This is the top of the welded base of a palletizing robot, 100 a year. From the column's axis, with y to the rear, box runners below reach x = ±321 mm, and their end plates reach y = -878 and 743. A 280 mm square column pad is welded on top at the axis and brings up to 1070 N m from the arm. Below it, at y = ±110, four cross bars 60 mm wide and 20 mm thick join a middle runner to the outer ones and are welded to the plate.

A cabinet frame with 9 mm holes stands at x = ±165, y = -570, -250, 245 and 520. A control tower with 9 mm holes stands at x = ±170, y = -656.5, and at x = ±268, y = -656.5, -756.5 and -821.5. M12 studs come up at x = ±301, y = -858, -410, 660 and 723. Sensor cables rise at (±105, 560) in grommets for a 40 mm hole. Pallets pass at x = ±327. Truck forks run underneath, and once the base stands on the floor nobody can reach in below.

The plate has to join runners, column, frame and tower, and leave the fork way below it free. S235 welds well and is laser cut in one piece, 650 x 1625 mm. That covers the end plates by 2 mm and the runners by 4 mm, and stays 2 mm inside the pallets' path.

Frame and tower are screwed down from above. Nobody could hold nuts below it, so the plate itself carries sixteen M8 threads. This settles the thickness: 8 mm gives a thread one diameter long, enough for M8 in steel. The column asks for no more: tipping sideways, it puts 1070 / 4 = 268 N m into each cross bar, which with the plate on it is 60 x 28 mm and sees 34 N/mm². The threads are cut in a jig, because two separately welded assemblies must find them.

Eight plain 14 mm holes pass the M12 studs with 2 mm of play, which takes up welding distortion and anchors drilled on site. Two 40 mm holes take the grommets. The corners are rounded to 4 mm.

The model, in FreeCAD:

```python
"""Plinth plate. The origin is the middle of its underside, 67.5 mm in front of the column's axis."""

import FreeCAD as App
import Part
from FreeCAD import Vector

PALLET = (1240, 1380, 155)
PALLET_AT = (960, -80)
PLINTH_W, PLINTH_FRONT, PLINTH_REAR, PLINTH_T = 650, -880, 745, 8
FORK_T = 5
PLINTH_Y, RUNNER_L = (PLINTH_FRONT + PLINTH_REAR) / 2, PLINTH_REAR - PLINTH_FRONT - 2 * (FORK_T + 2)
RUNNER_X = 301
LEVEL_Y = RUNNER_L / 2 - 15
LEVELLERS = [(x, PLINTH_Y + y) for x in (-RUNNER_X, RUNNER_X) for y in (-LEVEL_Y, LEVEL_Y)]
PALLET_STOP = PALLET_AT[1] + PALLET[1] / 2
ANCHOR_Y = (-410, 660)
ANCHORS = [(x, y) for x in (-RUNNER_X, RUNNER_X) for y in ANCHOR_Y]
SENSOR_Y = PALLET_STOP - 50
SENSOR_WAY = 105  # the hole by which each sensor's cable rises into the cabinet
SHEET = 1.5
CABLE_HOLE = 40
TOWER_X = 288
TOWER_BACK = -635
FLOOR_EDGE = 20
FLOOR_SCREWS = [(side * x, TOWER_BACK - SHEET - FLOOR_EDGE - y) for side in (-1, 1)
                for x, y in ((170, 0), *((TOWER_X - FLOOR_EDGE, y) for y in (0, 100, 165)))]
RAIL_X = 165
FRAME_SCREW_Y = (-570, -250, 245, 520)
FRAME_SCREWS = [(side * RAIL_X, y) for side in (-1, 1) for y in FRAME_SCREW_Y]
CLEAR = {2.5: 2.9, 3: 3.4, 4: 4.5, 5: 5.5, 6: 6.6, 8: 9, 10: 11, 12: 14}


def plate(w, length, t, r, bores):
    piece = Part.makeBox(w, length, t, Vector(-w / 2, -length / 2, 0))
    corners = [e for e in piece.Edges if e.BoundBox.ZLength > t / 2]
    return piece.makeFillet(r, corners).cut(bores)


def through(points, d, t):
    return [Part.makeCylinder(d / 2, t + 2, Vector(x, y, -1)) for x, y in points]


PLINTH_TAPS = through([(x, y - PLINTH_Y) for x, y in FLOOR_SCREWS + FRAME_SCREWS], 8, PLINTH_T)

studs = through([(x, y - PLINTH_Y) for x, y in LEVELLERS + ANCHORS], CLEAR[12], PLINTH_T)
cables = through([(side * SENSOR_WAY, SENSOR_Y - PLINTH_Y) for side in (-1, 1)], CABLE_HOLE, PLINTH_T)

result = plate(PLINTH_W, PLINTH_REAR - PLINTH_FRONT, PLINTH_T, 4, PLINTH_TAPS + studs + cables)
Part.show(result)
```
